- Carries a servo motor on its gear unit, and holds its brake and front bearing shield. 3,000 a year.
- Datum: mounting face, z = 0, gear unit toward −z.
- Gear unit: 95 H7 bore; four M6 bolts in 7.2 mm sleeves on a 120 mm circle at 45°. O-ring 100 × 2 seals the face against oil. The motor is electrically insulated from the gear unit by the sleeves, 2 mm glass-epoxy washers under the bolt heads, 0.25 mm PET gaskets on the face and the gear unit's own lining in the bore.
- Bearing shield: seats at z = −47, spigot 55.96 × 6 mm, O-ring 56 × 1.5, three M4 on radius 39 at 60, 180, 300°.
- Brake: 81.94 mm across, seats at z = −28, three M4 on radius 36 at 0, 120, 240°.
- Motor frame: seats at z = 10, spigot 84.9 × 2.8 mm, O-ring 85 × 1, four M4 on radius 48, 28° either side of the x axis.
- Peak load: 2,010 N sideways at z = −38, 416 N axial, 9 N m.
- Room: 130 mm square behind z = 0.

Three neighbours must share one axis, so their seats (85, 82 and 56 mm) are all bored from the back in one chucking. The flange's corners are turned to 135 mm in the same setting, and the second chucking grips there to cut the 94.98 mm pilot.

The piece is a deep cup with a flange, which suits a gravity die casting in A356. The nose tapers by 1° from 92 mm, so it draws from the die and clears the bore.

Stress is no issue: 2,010 N × 38 mm over a 92/82 mm tube gives under 3 MPa. The wall of about 5 mm is there for stiffness.

Six cast ribs, 9 mm wide, rise from the 6 mm floor to z = −28. They give the shield's and the brake's screws their thread depth without a solid floor.

The flange is 10 mm thick and 113 mm across. Its 8 mm holes clear the sleeves, and a groove 1.5 mm deep squeezes the face O-ring by about 24 %.

The part in CadQuery (millimetres):

```python
"""Front housing."""

import math
import cadquery as cq

DRAFT = 1
CORE_DRAFT = 1.5
GRAVITY_STOCK = 1.2
CAST_R, GRAVITY_R = 0.6, 1.5  # the casting's inside corners: beside the pilot, where they are machined away, and at the floor
M4_CORE = 3.3
FLANGE_W = 113
FLANGE_CORNER_D = 135  # turned with the bores; the second chucking grips here
FLANGE_T = 10
FLANGE_EDGE_R = 2
BOLT_CIRCLE = 120
BOLT_HOLE, BOLT_MOUTH = 8, 9  # an M6 bolt in its insulating sleeve, 7.2 when shrunk; countersunk in the face
PILOT_D = 94.98  # 95 h7, for the gearbox's bore; it is bare, so a lining that insulates it belongs to the gear unit
PILOT_L, PILOT_EDGE, NOSE_BLEND_R = 2.5, 0.3, 0.8
FACE_GROOVE_ID, FACE_GROOVE_OD, FACE_GROOVE_DEPTH = 102, 107.5, 1.5  # stretches O-ring 100 x 2 by 2%, so that it stays in, and squeezes it by 24%
NOSE_D, NOSE_EDGE = 92, 0.8
NOSE_Z = -47
NOSE_WALL_T = 6
RIB_W, RIB_R = 9, 36  # six ribs take the shield's and the brake's screws
BRAKE_SEAT_D = 82
TIE_R, TIE_ANGLE = 48, 28
SPIGOT_D = 85
RECESS_L = 3
JOINT_GLAND_D = 86.5
JOINT_GLAND_L = 1.5
GLAND_EDGE = 0.3
SHIELD_SCREW_R = 39
SHIELD_SCREW_ANGLES = (60, 180, 300)
SHIELD_SPIGOT_D = 56
SHIELD_GLAND_D = 58.3
SHIELD_GLAND_L = 2.1
BRAKE_Z = -28
BRAKE_SCREW_ANGLES = (0, 120, 240)


def tan(degrees):
    return math.tan(math.radians(degrees))


def spots(radius, angles):
    """Places on a circle."""
    return [(radius * math.cos(math.radians(a)), radius * math.sin(math.radians(a))) for a in angles]


TIE_ANGLES = (TIE_ANGLE, 180 - TIE_ANGLE, 180 + TIE_ANGLE, 360 - TIE_ANGLE)
BOLT_ANGLES = (45, 135, 225, 315)


def turned(*points):
    """A round piece, from the (diameter, z) points of its half section."""
    return cq.Workplane("XZ").polyline([(d / 2, z) for d, z in points]).close().revolve(360, (0, 0, 0), (0, 1, 0))


def tapped_hole(d, core, thread, depth):
    """A blind tapped hole that goes down from z = 0, with the drill's point."""
    return turned((0, 0), (d, 0), (d, -thread), (core, -thread), (core, -depth), (0, -depth - core / 2 * tan(20)))


def is_rim(edge, z, diameter):
    """Whether it is a round edge of that diameter at that height."""
    return edge.geomType() == "CIRCLE" and abs(edge.arcCenter().z - z) < 0.01 and abs(2 * edge.radius() - diameter) < 0.2


def flange_outline(width, corner_d, inset=0):
    return (
        cq.Sketch()
        .rect(width - 2 * inset, width - 2 * inset)
        .circle(corner_d / 2 - inset, mode="i")
        .vertices()
        .fillet(2 * FLANGE_EDGE_R - inset)
        .reset()
    )


def recess(mouth_z, way, bore=SPIGOT_D, length=RECESS_L, gland_d=JOINT_GLAND_D, gland_l=JOINT_GLAND_L):
    """Outline of the recess for a spigot, from its mouth inward: lead-in, the O-ring's gland, the seat."""
    return [(d, mouth_z + way * depth) for d, depth in ((gland_d + 2 * GLAND_EDGE, 0), (gland_d, GLAND_EDGE), (gland_d, gland_l), (bore, gland_l), (bore, length))]


NOSE_END_D = NOSE_D + 2 * (NOSE_Z + PILOT_L) * tan(DRAFT)


def front_housing_casting():
    stock = GRAVITY_STOCK
    floor_z, back_z = NOSE_Z + NOSE_WALL_T, FLANGE_T + stock
    floor_d, hole_d = BRAKE_SEAT_D - 2 * stock - 2 * (back_z - floor_z) * tan(DRAFT), SHIELD_SPIGOT_D - 3 * stock

    outlines = [
        flange_outline(FLANGE_W, FLANGE_CORNER_D + 2 * stock, z * tan(CORE_DRAFT)).moved(cq.Location(cq.Vector(0, 0, z)))
        for z in (-stock, back_z)
    ]
    flange = cq.Workplane("XY").placeSketch(*outlines).loft(ruled=True).faces(">Z").edges().fillet(FLANGE_EDGE_R)
    nose = turned((0, -stock), (PILOT_D + 2 * stock, -stock), (PILOT_D + 1.5 * stock, -PILOT_L - stock), (NOSE_D, -PILOT_L - stock),
                  (NOSE_END_D, NOSE_Z - stock), (0, NOSE_Z - stock))
    core = turned((0, back_z), (BRAKE_SEAT_D - 2 * stock, back_z), (floor_d, floor_z + GRAVITY_R), (floor_d - 2 * GRAVITY_R, floor_z), (hole_d + stock, floor_z),
                  (hole_d, NOSE_Z - stock), (0, NOSE_Z - stock))
    casting = (
        flange.union(nose)
        .cut(core)
        .edges()
        .filter(lambda e: is_rim(e, -stock, PILOT_D + 2 * stock) or is_rim(e, -PILOT_L - stock, NOSE_D))
        .fillet(CAST_R)
    )

    rib = (
        cq.Workplane("XY", origin=(0, 0, floor_z))
        .moveTo(0, -RIB_W / 2)
        .lineTo(RIB_W - 2, -RIB_W / 2)
        .lineTo(RIB_W - 2, RIB_W / 2)
        .lineTo(0, RIB_W / 2)
        .threePointArc((-RIB_W / 2, 0), (0, -RIB_W / 2))
        .close()
        .extrude(BRAKE_Z + stock - floor_z, taper=2 * DRAFT)
        .val()
    )
    ribs = cq.Workplane("XY").polarArray(RIB_R - 1, 0, 360, 6).eachpoint(lambda loc: rib.moved(loc), True)

    def is_root(edge):
        middle = edge.positionAt(0.5)
        return abs(middle.z - floor_z) < 0.01 and SHIELD_SPIGOT_D / 2 < math.hypot(middle.x, middle.y) < floor_d / 2 - GRAVITY_R - 0.2

    return casting.union(ribs).edges().filter(is_root).fillet(GRAVITY_R)


FRONT_FACE = [(NOSE_D, -PILOT_L), (PILOT_D - 2 * PILOT_EDGE, -PILOT_L), (PILOT_D, PILOT_EDGE - PILOT_L), (PILOT_D, 0), (FLANGE_CORNER_D + 4, 0)]
FRONT_BORE = [*recess(FLANGE_T, -1), (BRAKE_SEAT_D, FLANGE_T - RECESS_L), (BRAKE_SEAT_D, BRAKE_Z)]
NOSE_CHAMFER = [(NOSE_END_D - 2 * NOSE_EDGE, NOSE_Z), (NOSE_END_D + NOSE_EDGE, NOSE_Z + 1.5 * NOSE_EDGE)]
NOSE_BORE = recess(NOSE_Z, 1, SHIELD_SPIGOT_D, NOSE_WALL_T + GRAVITY_R, SHIELD_GLAND_D, SHIELD_GLAND_L)
TIE_HOLE, SHIELD_HOLE, BRAKE_HOLE = (7.2, 8.2), (10, 12), (7.5, 9.5)  # thread and drilled depth of the M4 holes

housing = (
    front_housing_casting()
    .cut(turned(*FRONT_FACE, (FLANGE_CORNER_D + 4, -2 * PILOT_L), (NOSE_D, -2 * PILOT_L)))
    .edges()
    .filter(lambda e: is_rim(e, -PILOT_L, NOSE_D))
    .fillet(NOSE_BLEND_R)
)

# the nose's end, the flange's corners and its back
envelope = (
    cq.Workplane("XY", origin=(0, 0, NOSE_Z))
    .circle(FLANGE_CORNER_D / 2)
    .extrude(FLANGE_T - NOSE_Z)
    .edges(">Z")
    .fillet(FLANGE_EDGE_R)
)
face_groove = cq.Workplane("XY").circle(FACE_GROOVE_OD / 2).circle(FACE_GROOVE_ID / 2).extrude(FACE_GROOVE_DEPTH)
housing = (
    housing.intersect(envelope)
    .cut(turned((0, FLANGE_T), *FRONT_BORE, (SHIELD_SPIGOT_D, BRAKE_Z), *NOSE_BORE[::-1], (0, NOSE_Z)))
    .cut(face_groove)
    .cut(turned(*NOSE_CHAMFER, (NOSE_CHAMFER[1][0], NOSE_Z)))
    .copyWorkplane(cq.Workplane("YX"))
    .pushPoints(spots(BOLT_CIRCLE / 2, BOLT_ANGLES))
    .cskHole(BOLT_HOLE, BOLT_MOUTH, 90)
)

for radius, angles, z, depths, turn in (
    (TIE_R, TIE_ANGLES, FLANGE_T, TIE_HOLE, 0),
    (RIB_R, BRAKE_SCREW_ANGLES, BRAKE_Z, BRAKE_HOLE, 0),
    (SHIELD_SCREW_R, SHIELD_SCREW_ANGLES, NOSE_Z, SHIELD_HOLE, 180),
):
    hole = tapped_hole(4, M4_CORE, *depths).rotate((0, 0, 0), (1, 0, 0), turn).val()
    holes = cq.Workplane("XY", origin=(0, 0, z)).pushPoints(spots(radius, angles)).eachpoint(lambda loc: hole.moved(loc), True)
    housing = housing.cut(holes)

result = housing
```
